- Closes the mouth of a stator slot in a small 220 V motor, so that no wire can work out into the air gap or touch the core.
- The slot, measured from the motor's axis: a 2 mm wide mouth opens into it at radius 16 mm. Its sides then spread by 15° each, out to radius 24.
- A 0.25 mm film lines the slot but is open at the mouth. Inside the film the slot is 4.74 mm wide at radius 16 and 6.35 mm at radius 19.
- The core is 60 mm long. The film stands out 2 mm at each end.
- The piece is drawn in lengthwise together with the coils, then varnished in place.
- The wires need most of the slot's room.
- 12 to a motor, 36,000 a year.

A flat strip would close the 2 mm mouth, but a wire could still creep round its edge to the bare core. So the wedge is a U: a 0.5 mm web across the mouth, with two legs that lap 3 mm inside the film. The legs follow the slot's 15° sides. At its web the U is 4.7 mm wide, so it can't drop through the mouth.

PET insulates, takes the varnish and is stiff enough at 0.5 mm to be pushed 64 mm along a slot. That length covers the core and both 2 mm ends of the film, so the insulation doesn't stop at the core's sharp edge.

The section is constant, so at 36,000 a year the piece is simply sawn from ready-formed U strip.

The model, in CadQuery:

```python
"""Slot wedge."""

from math import cos, radians, tan
import cadquery as cq

CORE_L = 60
SLOTS = 12
SLOT_FROM = 16
TOOTH_W = 3.2
LINER_T, CUFF_L, WEDGE_T, WEDGE_LAP = 0.25, 2, 0.5, 3  # the wedge's legs lap inside the liner


def slot_half_width(x, inset=0):
    """Half the width of a stator slot at x; the teeth between the slots are parallel."""
    half_pitch = radians(180 / SLOTS)
    return x * tan(half_pitch) - (TOOTH_W / 2 + inset) / cos(half_pitch)


def wedge_outline():
    """A U of polyester across the slot's mouth."""
    back, tip = SLOT_FROM + WEDGE_T, SLOT_FROM + WEDGE_LAP
    side = [(x, slot_half_width(x, inset)) for x, inset in ((SLOT_FROM, LINER_T), (tip, LINER_T), (tip, LINER_T + WEDGE_T), (back, LINER_T + WEDGE_T))]
    return [(x, -y) for x, y in side] + side[::-1]


wedge = (
    cq.Workplane("XY")
    .workplane(offset=-CUFF_L)
    .polyline(wedge_outline())
    .close()
    .extrude(CORE_L + 2 * CUFF_L)
)

result = wedge
```
